Design the top housing of a treadmill's control panel, which also gives the user a bar to hold. Measure y up the slope from the handrails' bend.

- It sits on two handrails, 44.45 mm tubes with 1.5 mm walls, 670 mm apart, rising at 35 degrees and ending at y 420.
- Each has holes at y 145, 270 and 395: 12.5 mm in the upper wall and 6 mm in the lower, for 5.5 mm tapping screws from below.
- It carries a display (board holes 115 × 37 mm, face 109 × 32 mm), a circuit board (holes 118 × 46 mm), a keypad film 200 × 24 × 0.6 mm and a pulse sensor 14 × 9 mm.
- A 32 mm magnetic safety key must hold on it, drawn by a 16 × 2 mm steel disc.
- Bottles and a book need places that do not let them slide off.
- Covers close it from below.
- 50,000 a year.

So many seats on one visible surface call for a single moulding, in ABS with a 3 mm wall. It is 715 mm wide and covers both handrails. Its top is arched to a 2,000 mm radius, with a 20 mm skirt.

Six 12 mm posts pass through the upper holes and rest on the inside of the lower wall. The screws therefore clamp plastic to one wall of steel and do not squeeze the tube.

Two windows near the user leave a grab bar 36 mm wide. Behind them, the tray floors are tilted back by 35 degrees, so they lie level in use. A ledge stops the book, and low ribs keep it from slipping.

The key sits in a raised ring. The steel disc lies in a pocket beneath, behind 1.4 mm of plastic, so the magnet still pulls through. The display, keypad and sensor have their own recess or opening. The outer sides have 2 degrees of draft, and the screw bosses are cored.

CAD program (CadQuery, mm):

```python
"""Console."""

import cadquery as cq
from math import cos, radians, sin, sqrt, tan

SIDES = (1, -1)  # right, left
WALL = 3  # of the moulding
PILOT = 3.4
TUBE_D = 44.45
TUBE_WALL = 1.5
TUBE_R = TUBE_D / 2
TRACK = 335  # from the middle to each handrail's axis
SLOPE = 35
POSTS = (145, 270, 395)
POST_D = 12
POST_PILOT = 4.6
CROWN_R, CROWN_Z, SKIRT = 2000, 68, 20
CONSOLE_HALF, NEAR_EDGE, FAR_EDGE = 358, (78, 104), (436, 470)  # edges: at the sides, in the middle
BAY_HALF, BLOCK_HALF, BAR_W, WINDOW_TOP = 297, 108, 36, 198
LEDGE_Y, LEDGE_W, LEDGE_Z = 303, 11, (52, 86)
TRAY_FOLD = (383, -28)
BOOK_Z, KEY_BLOCK_Z, RIB_PITCH, RIB_H = 55, 63, 10.4, 1.8
KEY_Y, KEY_D, DISPLAY_Y, DISPLAY_Z, PULSE_AT = 166, 32, 270, 62, (202, 228)
KEYPAD_Y, KEYPAD_SIZE, KEYPAD_T = 224, (200, 24), 0.6
LCD_Z, LCD_HOLES = DISPLAY_Z - WALL - 8, [(x, DISPLAY_Y + y) for x in (-57.5, 57.5) for y in (-18.5, 18.5)]
PANEL_Y = 197
PANEL_Z = 46
PANEL_HOLES = [(x, y) for x in (-59, 59) for y in (-36, 10)]
BACK_SCREWS = [(x, 275) for x in (-250, -110, 110, 250)] + [(-85, 168), (85, 168)]
BAR_SCREWS = (-270, -90, 90, 270)
KEEPER_D = 16
KEEPER_COVER = 1.4
PCB_T = 1.6


def run(height, angle=1):
    """How far a face that leans by angle moves over its height."""
    return height * tan(radians(angle))


def outline(points):
    """A polygon; a third number rounds that corner."""
    sketch = cq.Sketch().polygon([p[:2] for p in (*points, points[0])])
    for x, y, r in (p for p in points if len(p) > 2):
        sketch = sketch.reset().vertices(cq.NearestToPointSelector((x, y, 0))).fillet(r)
    return sketch


def mirrored(half):
    return [*half, *[(-p[0], *p[1:]) for p in reversed(half)]]


def prism(plane, shape, start, end, taper=0):
    sketch = outline(shape) if isinstance(shape, list) else shape
    return cq.Workplane(plane).workplane(offset=start).placeSketch(sketch).extrude(end - start, taper=taper)


def along_x(shape, start, end, taper=0):
    return prism("YZ", shape, start, end, taper)


def along_y(shape, start, end):
    return prism("XZ", shape, -start, -end)


def along_z(shape, start, end, taper=0):
    return prism("XY", shape, start, end, taper)


def rect(u0, u1, v0, v1, r=0):
    return [(u, v, r) if r else (u, v) for u, v in ((u0, v0), (u1, v0), (u1, v1), (u0, v1))]


def rod(d, start, end, draft=0):
    """A round bar that narrows by draft degrees from start to end."""
    start = cq.Vector(start)
    way = cq.Vector(end) - start
    if draft:
        return cq.Solid.makeCone(d / 2, d / 2 - run(way.Length, draft), way.Length, start, way)
    return cq.Solid.makeCylinder(d / 2, way.Length, start, way)


def post(d, at, start, end, draft=0):
    return rod(d, (*at, start), (*at, end), draft)


def crown_z(x, depth=0):
    return CROWN_Z - CROWN_R + sqrt((CROWN_R - depth) ** 2 - x**2)


def crown(depth):
    """All that lies under the console's arched top, from depth down."""
    x = CONSOLE_HALF + 70
    return (
        cq.Workplane("XZ")
        .moveTo(-x, crown_z(x, depth))
        .threePointArc((0, crown_z(0, depth)), (x, crown_z(x, depth)))
        .lineTo(x, -120)
        .lineTo(-x, -120)
        .close()
        .extrude(-(FAR_EDGE[1] + 70))
    )


def bowed(half, near, far, r):
    """A plan whose near and far edges are arcs, each given at the sides and in the middle."""
    plan = cq.Sketch()
    for x, (side, middle), (opposite, _) in ((half, near, far), (-half, far, near)):
        if side == middle:
            plan = plan.segment((-x, side), (x, side))
        else:
            plan = plan.arc((-x, side), (0, middle), (x, side))
        plan = plan.segment((x, side), (x, opposite))
    return plan.assemble().vertices().fillet(r)


def near_edge(x, shift=0):
    """The console's near edge at x: at the sides, and in the middle."""
    sag = NEAR_EDGE[1] - NEAR_EDGE[0]
    return NEAR_EDGE[1] - sag * (x / CONSOLE_HALF) ** 2 + shift, NEAR_EDGE[1] + shift


def console_body(inset):
    half = CONSOLE_HALF - inset
    plan = bowed(half, near_edge(half, inset), [y - inset for y in FAR_EDGE], 12 - inset)
    return along_z(plan, 0, CROWN_Z + 10, 2).intersect(crown(inset)).faces(">Z").edges().fillet(7 - inset)


def centre_block(top, grow):
    return along_y(mirrored([(BLOCK_HALF - grow, top - grow), (BLOCK_HALF - grow + run(top + 50, 2), -50)]), 0, FAR_EDGE[1] + 50)


def window_room(grow):
    """The two windows behind the grab bar, and the shallow bay for the key between them."""
    half, axis = BAY_HALF + grow, CROWN_Z - CROWN_R
    back = WINDOW_TOP + 1.2 * grow
    return (
        cq.Workplane("YZ")
        .polyline([(0, CROWN_Z + 10), (back + 7, CROWN_Z + 10), (back - 21, CROWN_Z - 30), (0, CROWN_Z - 30)])
        .close()
        .revolve(360, (0, axis, 0), (1, axis, 0))
        .intersect(along_z(bowed(half, near_edge(half, BAR_W - grow), [LEDGE_Y] * 2, 3 + grow), CROWN_Z + 5, 0, 2))
        .cut(centre_block(KEY_BLOCK_Z, grow))
    )


def tray_room(grow):
    """The two trays, with a level floor and an upright back, and the book rest between them."""
    half, front, (y, z) = BAY_HALF + grow, LEDGE_Y + LEDGE_W / 2 + 1 - grow, TRAY_FOLD
    y, z = y + grow * (cos(radians(SLOPE)) - sin(radians(SLOPE))), z - grow * (cos(radians(SLOPE)) + sin(radians(SLOPE)))
    top = CROWN_Z + 5
    fold = [(y, z, 10 + grow), (y + run(top + 5 - z, SLOPE), top + 5), (y - run(top + 5 - z, 90 - SLOPE), top + 5)]
    return (
        along_z(rect(-half, half, front, FAR_EDGE[1] + 20), top, -40, 2)
        .intersect(along_x(fold, -half - 5, half + 5))
        .edges()
        .filter(lambda e: abs(e.Center().x) > half - 10 and e.Center().z < top - 1 and e.Center().y > front + 8)
        .fillet(7 + grow)
        .cut(centre_block(BOOK_Z, grow))
    )


def ledge(inset):
    half, w, (end, middle) = BAY_HALF - inset, LEDGE_W / 2 - inset, LEDGE_Z
    return (
        cq.Workplane("XZ", origin=(0, LEDGE_Y, 0))
        .moveTo(-half, end - inset)
        .threePointArc((0, middle - inset), (half, end - inset))
        .lineTo(half + 1, 25)
        .lineTo(-half - 1, 25)
        .close()
        .extrude(LEDGE_W, both=True)
        .intersect(along_x([(LEDGE_Y - w, 25), (LEDGE_Y + w, 25), (LEDGE_Y + w - 1, middle + 1), (LEDGE_Y - w + 1, middle + 1)], -CONSOLE_HALF, CONSOLE_HALF))
    )


def display_room(grow):
    return along_z(rect(-65 - grow, 65 + grow, DISPLAY_Y - 21 - grow, DISPLAY_Y + 21 + grow, 2 + grow), CROWN_Z + 1, DISPLAY_Z - grow, 3)


def ribs(first, count, z):
    w = sqrt(7**2 - (7 - RIB_H - 0.5) ** 2)
    section = cq.Workplane("YZ", origin=(0.5 - BLOCK_HALF, 0, 0))
    for k in range(count):
        y = first + k * RIB_PITCH
        section = section.moveTo(y - w, z - 0.5).threePointArc((y, z + RIB_H), (y + w, z - 0.5)).close()
    return section.extrude(2 * BLOCK_HALF - 1)


def bar_screw(x):
    return x, near_edge(x, BAR_W / 2)[0]


def console_bosses():
    """Place, foot, outside and pilot of each screw boss."""
    posts = [((s * TRACK, y), TUBE_WALL - TUBE_R, POST_D, POST_PILOT) for s in SIDES for y in POSTS]  # through the handrail, to its lower wall
    covers = [(at, crown_z(at[0], SKIRT - 2), 9, PILOT) for at in BACK_SCREWS + [bar_screw(x) for x in BAR_SCREWS]]
    boards = [(at, LCD_Z, 6, 2.3) for at in LCD_HOLES] + [((x, PANEL_Y + y), PANEL_Z + PCB_T, 6.5, 2.3) for x, y in PANEL_HOLES]
    return posts + covers + boards


def console_roof(x, y):
    """Height of the console's outer face over a boss."""
    if abs(x) < BLOCK_HALF and near_edge(x, BAR_W)[0] < y < WINDOW_TOP:
        return KEY_BLOCK_Z
    return DISPLAY_Z if abs(x) < 65 and abs(y - DISPLAY_Y) < 21 else crown_z(x)


def handrail_room(d=TUBE_D):
    return cq.Workplane().add([rod(d, (s * TRACK, 0, 0), (s * TRACK, FAR_EDGE[1] + 70, 0)) for s in SIDES])


def post_seats():
    """What is cut from the posts' ends, so that they fit the handrail's bore."""
    return (
        cq.Workplane("XY", origin=(0, (1 + FAR_EDGE[1]) / 2, -TUBE_D / 2))
        .pushPoints([(s * TRACK, 0) for s in SIDES])
        .box(2 * POST_D, FAR_EDGE[1] - 1, TUBE_D)
        .cut(handrail_room(TUBE_D - 2 * TUBE_WALL))
    )


def keypad_film(z0, z1, grow=0):
    w, h = KEYPAD_SIZE[0] / 2 + grow, KEYPAD_SIZE[1] / 2 + grow
    return along_z(rect(-w, w, KEYPAD_Y - h, KEYPAD_Y + h, 3), 50, CROWN_Z + 5).intersect(crown(z0)).cut(crown(z1))


skin, below, key = crown(WALL / 2), crown(SKIRT), (0, KEY_Y)
console = (
    console_body(0)
    .cut(console_body(WALL))
    .union(window_room(WALL).intersect(skin))
    .cut(below)
    .union(tray_room(WALL).intersect(skin))
    .union(display_room(WALL).intersect(skin))
    .union(ledge(0).cut(skin))
    .cut(window_room(0))
    .cut(tray_room(0))
    .cut(display_room(0))
    .cut(ledge(WALL - 0.5).cut(crown(WALL + 0.01)))
    .union(ribs(LEDGE_Y + 14, 12, BOOK_Z))
    .union(ribs(KEY_Y - 2 * RIB_PITCH + 1, 5, KEY_BLOCK_Z))
    .union(post(KEY_D + 7, key, KEY_BLOCK_Z - 1, KEY_BLOCK_Z + 3.5, 2))  # key seat
    .cut(post(KEY_D + 1, key, KEY_BLOCK_Z + 4, KEY_BLOCK_Z, 2))
    .cut(post(KEEPER_D + 0.4, key, KEY_BLOCK_Z - WALL, KEY_BLOCK_Z - KEEPER_COVER))  # for the key's keeper
    .cut(along_z(rect(-52, 52, DISPLAY_Y - 14, DISPLAY_Y + 14), 50, CROWN_Z))
    .cut(along_z(rect(PULSE_AT[0] - 7.15, PULSE_AT[0] + 7.15, PULSE_AT[1] - 4.65, PULSE_AT[1] + 4.65), 40, CROWN_Z))
    .cut(keypad_film(-1, KEYPAD_T, 0.2))
    .cut(along_z(rect(72, 88, KEYPAD_Y - 2, KEYPAD_Y + 2), 50, CROWN_Z))
    .cut(handrail_room())
    .union(cq.Workplane().add([post(d, at, console_roof(*at) - 2, foot, 0.6) for at, foot, d, _ in console_bosses()]))
    .cut(cq.Workplane().add([post(pilot + 0.1, at, foot, console_roof(*at) - 2.4, 0.5) for at, foot, _, pilot in console_bosses()]))
    .cut(post_seats())
)

result = console
```
